We need the front wall of a drip tray under a bench-top machine that handles ultrapure water. It is also the lowest strip of the machine's face, so it will be seen.

Datum: x from the machine's middle, y back from the wall's own front face, z up from the bench, all in mm.
- Tray floor: polypropylene, 12 thick, 509 wide, from z = 6 to 18, front edge at y = 9.
- Two tray side walls: polypropylene, 12 thick, outer faces at x = ±263.5, from z = 6 to 43, front ends at y = 9.
- A removable front cover, 527 wide, starts at z = 43.

The corners must hold about 11 mm of standing water for good. The cover, about 2 kg, rests on the wall's top edge; the machine stands on feet of its own. 200 a year.

The joints to floor and side walls must stay tight, and those are polypropylene, so I make this of the same sheet and weld it with hot gas. A glued or screwed joint in this plastic would sooner or later weep.

It is a strip 527 long, 37 high and 12 thick, routed from sheet. Floor and side walls end at y = 9, so the rear face gets rebates 3 deep: one along the foot, 12 high, for the floor, and one 12 wide at each end for the walls. They set all three pieces in place before welding, hide their edges from the front, and leave 9 mm of wall.

The top edge and both end edges of the face have a 2 mm chamfer, since hands and cloths pass there. The lower edge, 6 mm above the bench, stays square.

The part in FreeCAD (millimetres):

```python
"""Plinth. Here y is the height above the bench, and z runs forward from the front face: the brief's z and -y."""

import FreeCAD as App
import Part
from FreeCAD import Vector

SIDES = (-1, 1)
RUN_OUT = 6


def across(width, y0, y1):
    return -width / 2 - RUN_OUT, width / 2 + RUN_OUT, y0, y1


def at_ends(width, t, y0, y1):
    return [(*sorted((s * (width / 2 - t), s * (width / 2 + RUN_OUT))), y0 - RUN_OUT, y1 + RUN_OUT) for s in SIDES]


WIDTH = 527
SHEET = 12
EDGE = 2
PLINTH_H = 43
FOOT_H = 6
FLOOR_Z = FOOT_H + SHEET
HOUSED = 3
FLOOR_REBATE = across(WIDTH, 0, FLOOR_Z)
PLINTH_DADOS = [FLOOR_REBATE, *at_ends(WIDTH, SHEET, FOOT_H, PLINTH_H)]


def slab(x0, x1, y0, y1, z0, z1):
    return Part.makeBox(x1 - x0, y1 - y0, z1 - z0, Vector(x0, y0, z0))


plinth = slab(-WIDTH / 2, WIDTH / 2, FOOT_H, PLINTH_H, -SHEET, 0)
top_edges = [e for e in plinth.Edges if e.CenterOfMass.z > -0.01 and e.CenterOfMass.y > FOOT_H + 0.01]
plinth = plinth.makeChamfer(EDGE, top_edges)

dados = [slab(*box, -SHEET, HOUSED - SHEET) for box in PLINTH_DADOS]
result = plinth.cut(dados).removeSplitter()
Part.show(result)
```
